A pair of short beams carries a robot's wire spool out from its turret. All sizes run from a beam's inner end and its top face.

- The turret's ledge lies on the first 24 mm of the top; an M8 screw comes down through it at 12 mm.
- A 4 mm sheet tray rests on the top from 26 mm on, and turns down over the beam's outer end at 118 mm. Its bend has an inside radius of 6 mm.
- An M8 screw holds the tray to that end, 15 mm below the top, on the centre line.
- The spool hangs nearer to one beam, which takes 170 N, acting 140 mm from the inner end, with shocks of three times as much.
- Needed: 800 a year.

A straight bar with two threads needs no forming, so it is sawn from 30 mm square S235 and powder coated. The end screw, 15 mm below the top, then sits in the middle of the section.

Under shock the load turns the beam about its inner edge: 510 N × 140 mm = 71 N m. The ledge screw has a lever of only 12 mm and sees 6 kN, well within an M8's preload. At that hole the bar is stressed to about 18 MPa, so thread depth rather than strength sets the section: both M8 threads are 18 mm deep.

The tray's inside bend would ride on a sharp corner and hold the sheet off both faces. A 6 x 6 mm rebate along the outer top edge clears the bend, and the tray then lies flat on the top and against the end.

The model, in build123d:

```python
"""Spool beam. The origin is the middle of its inner end; y runs outward, and the top face lies at z = 15."""

import math
from collections import namedtuple
from functools import cache
from build123d import *

LEAD_IN = 0.5
PITCH = {3: 0.5, 4: 0.7, 5: 0.8, 6: 1, 8: 1.25, 10: 1.5, 12: 1.75, 16: 2}
TAP_DRILL = {3: 2.5, 4: 3.3, 5: 4.2, 6: 5, 8: 6.8, 10: 8.5, 12: 10.2, 16: 14}
CLEAR = {3: 3.4, 4: 4.5, 5: 5.5, 6: 6.6, 8: 9, 10: 11, 12: 13.5, 16: 18}
COUNTERBORE = {3: 6.5, 4: 8, 5: 10, 6: 11, 8: 15, 10: 18}
Holes = namedtuple("Holes", "plane spots d depth kind")


def up(z, x=0, y=0):
    return Plane((x, y, z), (1, 0, 0), (0, 0, 1))


def down(z, x=0, y=0):
    return Plane((x, y, z), (1, 0, 0), (0, 0, -1))


def left(y, x=0, z=0):
    """A face that looks to +y; its spots are (x, -z)."""
    return Plane((x, y, z), (1, 0, 0), (0, 1, 0))


def flip(spots):
    """The same spots, seen from the other side."""
    return [(u, -v) for u, v in spots]


def places(holes, lift=0):
    return [holes.plane.location * Pos(u, v, lift) for u, v in holes.spots]


def tapped(plane, spots, m, depth, through=False):
    return Holes(plane, spots, m, depth, "tap through" if through else "tap")


def drilled(plane, spots, d, depth):
    return Holes(plane, spots, d, depth, "drill")


def sunk(plane, spots, m, depth):
    return Holes(plane, spots, COUNTERBORE[m], depth, "flat")


def revolved(profile):
    """A round body about z from its (radius, z) outline; a third number breaks that corner."""
    with BuildPart() as body:
        with BuildSketch(Plane.XZ):
            Polygon(*broken(profile), align=None)
        revolve(axis=Axis.Z)
    return body.part


def broken(profile):
    """An outline with the chamfers of its corners worked in."""
    out = []
    for k, corner in enumerate(profile):
        if len(corner) == 2:
            out.append(corner)
            continue
        at = Vector(*corner[:2])
        for other in (profile[k - 1], profile[(k + 1) % len(profile)]):
            point = at + (Vector(*other[:2]) - at).normalized() * corner[2]
            out.append((point.X, point.Y))
    return out


def bore(*sets):
    """Cuts sets of holes into the part that is being built."""
    for holes in sets:
        r, depth = holes.d / 2, holes.depth
        if holes.kind == "tap":
            core, floor = TAP_DRILL[holes.d] / 2, depth + 2 * PITCH[holes.d]
            section = [(0, 0), (r, 0), (r, -depth), (core, -depth), (core, -floor), (0, -floor - core * math.tan(math.radians(20)))]
        elif holes.kind.startswith("blind"):
            section = [(0, 0), (r, 0), (r, -depth), (0, -depth - r / math.tan(math.radians(59)))]
        elif holes.kind == "seat":
            section = [(0, 0), (r + LEAD_IN, 0), (r, -LEAD_IN), (r, -depth), (0, -depth)]
        else:
            section = [(0, 0), (r, 0), (r, -depth), (0, -depth)]
        cutter = revolved(section)
        with Locations(*places(holes)):
            add(cutter, mode=Mode.SUBTRACT)


def block(x0, x1, y0, y1, z0, z1, mode=Mode.ADD):
    with Locations((min(x0, x1), min(y0, y1), min(z0, z1))):
        Box(abs(x1 - x0), abs(y1 - y0), abs(z1 - z0), align=Align.MIN, mode=mode)


DECK_Z = 324
LEDGE_Z = 304
BEAM_X = (42, -98)
BEAM_Y0 = 116
LEDGE_HOLES = drilled(down(LEDGE_Z), flip([(x, 128) for x in BEAM_X]), CLEAR[8], 18)
LEDGE_SINKS = sunk(up(DECK_Z), flip(LEDGE_HOLES.spots), 8, 6)
BEAM = 30
TRAY_Y = 234
TRAY_T = 4
BEAM_L, BEAM_REBATE = TRAY_Y - BEAM_Y0, 1.5 * TRAY_T
BEAM_TAPS = (tapped(up(BEAM / 2), [(0, LEDGE_SINKS.spots[0][1] - BEAM_Y0)], 8, 18), tapped(left(BEAM_L), [(0, 0)], 8, 18))


@cache
def make_spool_beam():
    with BuildPart() as part:
        block(-BEAM / 2, BEAM / 2, 0, BEAM_L, -BEAM / 2, BEAM / 2)
        block(-BEAM / 2, BEAM / 2, BEAM_L - BEAM_REBATE, BEAM_L, BEAM / 2 - BEAM_REBATE, BEAM / 2, Mode.SUBTRACT)
        bore(*BEAM_TAPS)
    return part.part


result = make_spool_beam()
```
